Design the free-running wheel for a small pool cleaning robot. It is pushed along by its pump, so the wheels only carry and guide it.

- Axle: a fixed 6 mm pin with its centre 22.5 mm above the pool floor. It is nylon at two of the wheels and stainless steel at the other two.
- The wheel runs between two cheeks, 16.6 mm apart at the axle and closing to 16.1 mm above the wheel. The roof is 24.5 mm above the axle.
- Load: up to 35 N, when the full robot stands on two wheels on the poolside.
- Speed: about 130 rpm, 2 hours a day, under water.
- Sand gets everywhere and must not jam it. There is no lubricant.
- It should grip wet tiles or liner without marking them.
- Four per robot, 200,000 a year.

Axle height sets the diameter: 45 mm. At 200,000 a year this is a moulding, in acetal, which runs on a wet pin without grease.

The bore is 6.4 mm at the middle and opens to about 6.6 mm at the ends. That 0.4 mm of play lets sand through, and the taper frees the core pins. The hub is 16 mm wide, 0.3 mm clear of each cheek, and keeps the 14.5 mm rim off them. The pin bears first on the narrow middle of the bore, but the pressure is low even on 2 mm of length: 35 N / (6 x 2) = 2.9 MPa, where acetal yields at about 60 MPa.

A 2.2 mm web joins hub and rim on the middle plane, where the mould parts, so both halves are alike and the walls stay even. Four windows leave spokes 12 mm wide and let water and sand pass. Eight short ribs, alternately on the left and right half of the tread, stand 0.25 mm proud for grip.

The model, in OpenSCAD:

```openscad
// Wheel, drawn lying flat: the axle runs along z, and the origin is the wheel's middle.

$fn = 96;

wheel_d = 45;
wheel_w = 14.5;
hub_d = 11;
hub_w = 16;
tread_ribs = 8;
tread_rib_h = 0.25;
spokes = 4;
spoke_w = 12;
web_windows = [10, 17.5];
axle_d = 6;

tread = wheel_d / 2 - tread_rib_h;
half = wheel_w / 2;
section = [
    [axle_d / 2 + 0.2, 0],
    [axle_d / 2 + 0.28, hub_w / 2 - 0.4],
    [axle_d / 2 + 0.7, hub_w / 2],
    [hub_d / 2, hub_w / 2],
    [hub_d / 2 + 0.2, 1.1],
    [tread - 2.2, 1.1],
    [tread - 1.9, half],
    [tread - 0.6, half],
    [tread - 0.1, half - 0.5],
    [tread, 0]
];

// A round boss of diameter d, narrowing by the draft on its way up to h.
module pad(d, h, draft) {
    cylinder(h = h, r1 = d / 2, r2 = d / 2 - h * tan(draft));
}

module body() {
    rotate_extrude($fn = 192)
        polygon(concat(
            section,
            [for (i = [len(section) - 2 : -1 : 1]) [section[i][0], -section[i][1]]]
        ));
}

module windows() {
    offset(r = 1.2) offset(delta = -1.2)
        difference() {
            circle(web_windows[1]);
            circle(web_windows[0]);
            for (k = [0 : spokes / 2 - 1])
                rotate(360 * k / spokes)
                    square([wheel_d, spoke_w], center = true);
        }
}

union() {
    difference() {
        body();
        linear_extrude(height = 4, center = true) windows();
    }
    // staggered tread ribs
    for (k = [0 : tread_ribs - 1])
        rotate([180 * (k % 2), 0, 360 * k / tread_ribs])
            translate([wheel_d / 2 - 0.6, 0, 0])
                pad(1.2, half - 1, 0.8);
}
```
